This part holds a drone's flight units on its top deck and keeps rain off the leads behind them. Datum: deck centre, x right as seen from the front, y aft, z up from the deck, in mm.
- Units stuck on with foam tape: one 42 × 64 at (0, 14), two 27 × 34 at (±16, −46).
- M3 screws into the deck at (±29, 44) and (±29, −18).
- Other units stand beside it from x = ±43.5 outward.
- Leads go down through a grommet, 24 across, at (0, 67). Leave them 18 of height over its centre.
- The lid above has an open vent over x = ±20, y = 66 to 86. Its drips must not reach the grommet; they leave by a notch in the lid's edge at (0, 95), 26 wide and 5 high.
- One per aircraft, 300 a year.

A flat tray alone would be easy to mould. The rain guard hangs over open space behind it, but nothing in it is undercut, so a mould would need no slides, only a stepped parting line and some draft on the lips and arms. At 300 a year I still print both as one piece in PA12 powder, which saves the mould.

The tray is 72 × 122 mm with a 1.8 mm floor, and a 6 mm rim stiffens it. Behind it two arms carry a chute, 48 mm wide with a 1.2 mm skin. The chute starts at y = 60 and z = 25, before the vent begins, and keeps its full width to y = 87, past the vent's end. Drips that fall straight from the vent therefore land in it.

Its floor falls at 35° and then 39°, so water runs off even when the aircraft pitches. Lips keep the water in. The end narrows to 24 mm and stops at y = 92, just inside the 26 mm notch. Over the grommet's centre the chute's underside is 18.6 mm above the deck.

The model, in build123d:

```python
"""Deck tray. Its chute roofs the grommet and the leads that go down through it.

The model's origin is the tray's centre, at y = -7 from the deck's centre; the places of screws and chute below count from the deck's centre.
"""

from math import radians, tan
from build123d import *

DRAFT = 0.7  # degrees, where a call gives no taper of its own; here each does
CLEAR = {2.2: 2.5, 2.5: 2.9, 2.9: 3.2, 3: 3.4, 4: 4.5}  # clearance hole for each screw
COVER_H = 42
TRAY, TRAY_Y, TRAY_T, TRAY_SCREWS = (72, 122), -7, 1.8, [(29, 44), (-29, 44), (29, -18), (-29, -18)]
CHUTE_HALF, CHUTE_T, CHUTE_LIP = 24, 1.2, 3  # the tray's chute catches rain under the rear vent, and sheds it through a notch in the cover's rim
CHUTE = [(60, 25), (82, 9.5), (92, 1.5)]  # its floor, in y and z
CHUTE_MOUTH = (26, 5)
UP = (0, 0, 1)
CUT = Mode.SUBTRACT


def peg(at, way, d, length, taper=0, mode=Mode.ADD):
    """Adds a round peg to the open part, or cuts a hole; with taper it narrows along its way."""
    plane = Plane(at, z_dir=way)
    tip = d / 2 - length * tan(radians(taper))
    add(Solid.make_cone(d / 2, tip, length, plane) if taper else Solid.make_cylinder(d / 2, length, plane), mode=mode)


def outline(points, radius=0):
    with BuildSketch(mode=Mode.PRIVATE) as shape:
        clockwise = sum((b[0] - a[0]) * (b[1] + a[1]) for a, b in zip(points, [*points[1:], points[0]])) > 0
        Polygon(*(points[::-1] if clockwise else points), align=None)
        if radius:
            fillet(shape.vertices(), radius)
    return shape.sketch


def oblong(a, b, radius=0):
    return outline([(a[0], b[0]), (a[1], b[0]), (a[1], b[1]), (a[0], b[1])], radius)


def drafted(sketch, plane, up, down=0, taper=DRAFT, mode=Mode.ADD):
    """Extrudes a sketch from a parting plane, narrowing to each side."""
    for amount in (up, -down):
        if amount:
            extrude(plane * sketch, amount=abs(amount), dir=plane.z_dir * (amount / abs(amount)), taper=taper, mode=mode)


SIDES = (1, -1)


def centred(size, less=0, radius=0):
    return oblong((less - size[0] / 2, size[0] / 2 - less), (less - size[1] / 2, size[1] / 2 - less), radius)


floor = [(y - TRAY_Y, z) for y, z in CHUTE]
(top_y, top_z), (knee_y, _), (end_y, _) = floor
plan = [(CHUTE_HALF, top_y), (CHUTE_HALF, knee_y + 5), (CHUTE_MOUTH[0] / 2 - 1, end_y)]
with BuildPart() as chute:
    for inset, low, mode in ((0, -CHUTE_T - 0.3, Mode.ADD), (CHUTE_T, 0, CUT)):
        with BuildPart(mode=mode):
            side = [(y, z + low) for y, z in floor] + [(y, z + CHUTE_LIP) for y, z in reversed(floor)]
            extrude(Plane.YZ * outline(side), amount=CHUTE_HALF, both=True)
            half = [(x - inset, y + inset * (y == top_y)) for x, y in plan]
            extrude(outline(half + [(-x, y) for x, y in reversed(half)]), amount=COVER_H, mode=Mode.INTERSECT)
with BuildPart() as tray:
    drafted(centred(TRAY, 0, 10), Plane.XY, 6, taper=3)
    drafted(centred(TRAY, 2, 8), Plane.XY.offset(6), 0, 6 - TRAY_T, 3, CUT)
    add(chute.part)
    rim = TRAY[1] / 2
    for s in SIDES:  # arms that carry the chute
        arm = outline([(rim - 1.6, 0), (rim + 2.5, 0), (top_y + 5, top_z - 4), (top_y, top_z)])
        extrude(Plane.YZ.offset(s * CHUTE_HALF) * arm, amount=CHUTE_T + 0.8, dir=(-s, 0, 0))
    for x, y in TRAY_SCREWS:
        peg((x, y - TRAY_Y, 0), UP, CLEAR[3], TRAY_T, mode=CUT)

result = tray.part
```
